- Job: seal the turning inboard end of a wheel bearing against water, with the grease behind.
- Datum: the ball-side face of the steel ring that carries this part, inboard positive.
- Carrier: fixed, 0.8 mm strip, flat round a 74.4 mm hole.
- Counterface: a smooth stainless ring that turns. Its sleeve is 68.1 mm outside and ends at -0.3. Its flange has a flat underside at +4.9, out to 80.4 across.
- The sleeve is pushed in from the inboard side, led by a 20 degree cone 0.8 mm long, and mustn't fold a lip under.
- Balls pass at -0.95.
- Some water gets past an outer gap; -30 to 100 °C, short peaks of 150.
- Low-cost material preferred; 200,000 a year.

Nitrile rubber is vulcanised to the steel ring, gripping the edge of its hole and 2.4 mm of the flat beside it. It is cheap and suits the grease; the 150 °C peaks need a test.

Three straight lips do the sealing, each 0.9 mm thick with a round tip. Water first meets the side lip, which leans outward and presses 0.5 mm on the flange. Two more press 0.35 mm on the sleeve: the main lip faces the water, and the last one points toward the balls and holds the grease.

The press comes from moulding the lips into the space of the counterface, so no garter spring is needed. The main lip stands steep, so the sleeve's cone swings it outward during fitting and doesn't fold it. Nothing reaches below the carrier's face, which keeps at least 0.95 mm to the balls.

CAD program (FreeCAD, mm):

```python
"""Inboard lips."""

import FreeCAD as App
import Part
from FreeCAD import Vector

SHOULDER_D = 67
SEAL_FIT = 0.1
INBOARD_T, INBOARD_H, CASE_HOLE = 0.8, 6.5, 74.4
SLINGER_T = 0.6
RUBBER_T, RADIAL_PRESS, SIDE_PRESS = 0.9, 0.35, 0.5  # lips are drawn as moulded, into what they press
HEEL_BORE, HEEL_D, HEEL_H, LIP_ROOT_R, LIP_ROOT_Z = 72.6, 79.2, 2.2, 35.3, 1.75
ENCODER_T = 1
SLINGER_H = INBOARD_H - ENCODER_T
SLINGER_R = (SHOULDER_D - SEAL_FIT) / 2


def revolve(wire):
    return Part.Face(wire).revolve(Vector(0, 0, 0), Vector(0, 0, 1), 360)


def make_lip(root, tip):
    along = (tip - root).normalize() * (RUBBER_T / 2)
    side = along.cross(Vector(0, 1, 0))
    return revolve(Part.Wire([
        Part.LineSegment(root + side, tip + side).toShape(),
        Part.Arc(tip + side, tip + along, tip - side).toShape(),
        Part.LineSegment(tip - side, root - side).toShape(),
        Part.LineSegment(root - side, root + side).toShape(),
    ]))


def seal_lips(heel, root_z, lips):
    """A heel that is bonded to the case, a web, and straight lips, each from its root's radius to the middle of its round tip."""
    points = [Vector(r, 0, z) for r, z in heel]
    rubber = revolve(Part.makePolygon(points + points[:1]))
    return rubber.multiFuse([
        make_lip(Vector(root, 0, root_z), Vector(tip_r, 0, tip_z))
        for root, (tip_r, tip_z) in lips
    ])


sleeve = SLINGER_R + SLINGER_T + RUBBER_T / 2 - RADIAL_PRESS
flange = SLINGER_H - SLINGER_T - RUBBER_T / 2 + SIDE_PRESS
web_z = LIP_ROOT_Z - RUBBER_T / 2
heel = [
    (HEEL_BORE / 2, 0),
    (CASE_HOLE / 2, 0),
    (CASE_HOLE / 2, INBOARD_T),  # the heel wraps the edge of the case's hole
    (HEEL_D / 2, INBOARD_T),
    (HEEL_D / 2, HEEL_H),
    (LIP_ROOT_R, HEEL_H),  # the web is flush with the heel's top
    (LIP_ROOT_R, web_z),
    (HEEL_BORE / 2, web_z),
]

result = seal_lips(heel, LIP_ROOT_Z, [
    (LIP_ROOT_R, (sleeve, 0.8)),  # grease lip on the slinger's sleeve
    (LIP_ROOT_R, (sleeve, 3.6)),  # main lip, steep so that the sleeve's cone swings it outward
    (LIP_ROOT_R + 1.6, (LIP_ROOT_R + 3.6, flange))])  # side lip on the slinger's flange
Part.show(result)
```
